- Ties the two side plates of a swinging track arm together, and carries the rail that its belt runs on.
- Datum: the inner plate's inside face is z = 0, and the rail's seat is y = 0, with the spacer below it.
- The outer plate's inside face is at z = 68.
- Inner plate: one M6 screw at x = 0, y = -10.
- Outer plate: M4 screws at (-10, -5), (10, -5) and (0, -15).
- A bar 20 mm wide and 8 mm thick runs along x, centred at z = 34, with its top at y = 0. A 5 mm rail lies on it. One M4 × 20 countersunk screw at x = 0 holds both.
- Load: 500 N down on the rail, when one end of the robot rests on a stair edge.
- Wet grit. 48 a year.

With 48 needed a year, the shape should come almost straight off the saw. A 68 mm length of 30 × 20 mm 6061 flat bar covers all the screw positions, and its ends set the distance between the plates. One jig then places every hole.

The only milling is a notch across the top, 8 mm deep and 20.4 mm wide. The bar drops in flush with 0.2 mm of play each side, so the rail lies on bar and spacer alike. Twelve millimetres remain under the notch, and the rail's screw gets 7 mm of thread there.

As a beam between the plates, that section sees 500 × 68 / 4 = 8,500 N mm, about 14 MPa beside the screw hole. The single M6 screw could let the block turn; the three M4 screws at the other end prevent it.

CAD program (OpenSCAD, mm):

```openscad
// Flipper spacer. Its top, which carries the rail, is y = 0; the rail's bar lies in its notch.

$fn = 96;
eps = 0.01;

PITCH = [[2.5, 0.45], [3, 0.5], [4, 0.7], [5, 0.8], [6, 1.0], [8, 1.25]];  // ISO 261 coarse
PLATE_T = 6;
FLIP_IN_Y = 220;
FLIP_OUT_Y = 294;
FLIP_GAP = FLIP_OUT_Y - FLIP_IN_Y - PLATE_T;
SPACER = [30, 20];
SPACER_SPOTS = [[-10, -5], [10, -5], [0, -15]];  // from the middle of the spacer's top
RAIL_BAR = [20, 8];

// A blind thread; its core is drilled three pitches deeper.
// The mouth is at z = 0 and the hole goes down.
module tapped(size, depth) {
    pitch = lookup(size, PITCH);
    core = round(10 * (size - pitch)) / 10;
    drilled = depth + 3 * pitch;
    rotate_extrude()
        polygon([
            [0, eps],
            [size / 2, eps],
            [size / 2, -depth],
            [core / 2, -depth],
            [core / 2, -drilled],
            [0, -drilled - 0.3 * core]
        ]);
}

difference() {
    translate([-SPACER[0] / 2, -SPACER[1], 0])
        cube([SPACER[0], SPACER[1], FLIP_GAP]);

    // threads in the upper end
    for (spot = SPACER_SPOTS)
        translate([spot[0], spot[1], FLIP_GAP])
            tapped(4, 9);

    // thread in the lower end
    translate([0, -SPACER[1] / 2, 0])
        rotate([180, 0, 0])
            tapped(6, 12);

    // notch for the rail's bar
    translate([-SPACER[0] / 2 - eps, -RAIL_BAR[1], (FLIP_GAP - RAIL_BAR[0] - 0.4) / 2])
        cube([SPACER[0] + 2 * eps, RAIL_BAR[1] + eps, RAIL_BAR[0] + 0.4]);

    // screw hole through the notch's floor
    translate([0, eps, FLIP_GAP / 2])
        rotate([90, 0, 0])
            cylinder(d = 4, h = SPACER[1] + 2 * eps);
}
```
